Pivot pin wanted for the levelling link of a sewer crawler's camera lift. It works wet and gritty, and swings 70° slowly. 300 a year, two per crawler.

Measure outward from the inner face of the bracket that holds it. The bracket has two cheeks with 8 H7 holes, at 0 to 3 mm and 10 to 13 mm. Between them sits the link's eye, lined with a polymer bush of 8.04 mm bore. The bush's flange starts at 3.1 and the link's outer face is at 9.1. The pin goes in from outside, must not creep out either way, and must come out again for service without damage to the bracket. The link can pull with 320 N. Nothing is in the way outside the bracket.

A press fit would hold the pin but spoil the holes when it comes out. I turn a plain 7.98 mm pin in 303 stainless that slides into both cheeks, and lock it with an E-clip.

The clip goes in the 0.9 mm between the link and the outer cheek. The groove is 6 mm across and starts at 9.2 mm, 0.75 wide for a 0.7 clip. Moving outward, the clip meets the cheek; moving inward, it meets the link, which rests on the inner cheek. One clip so holds both ways.

At 320 N the pin bends between the cheeks to about 16 MPa, and the 6 mm groove sees about 18 MPa, so the notch does no harm. The pin is 20 mm long and stands 7 mm out of the bracket. The inner end has a 0.4 mm chamfer to find the holes.

The model, in OpenSCAD:

```openscad
// Link pin. It lies along Z, measured from the crawler's centre plane: the bracket's inner face is at z = 50.5 (LUG_IN), and outward is +Z.

$fn = 96;

LINK_X = 54.6;
LINK_T = 5;
LUG_IN = 50.5;
LINK_PIN_L = 20;
LINK_CLIP_X = LINK_X + LINK_T + 0.1;

// DIN 6799 6: groove, thickness
groove = 6;
thick = 0.7;

r = 3.99;
end = LUG_IN + LINK_PIN_L;

// Its clip lies between the link and the bracket's outer cheek, so it can walk neither way
slot = [
    [r, LINK_CLIP_X],
    [groove / 2, LINK_CLIP_X],
    [groove / 2, LINK_CLIP_X + thick + 0.05],
    [r, LINK_CLIP_X + thick + 0.05]
];

module pin() {
    rotate_extrude()
        polygon(concat(
            [[0, LUG_IN], [r - 0.4, LUG_IN], [r, LUG_IN + 0.4]],
            slot,
            [[r, end - 0.8], [r - 0.8, end], [0, end]]
        ));
}

pin();
```
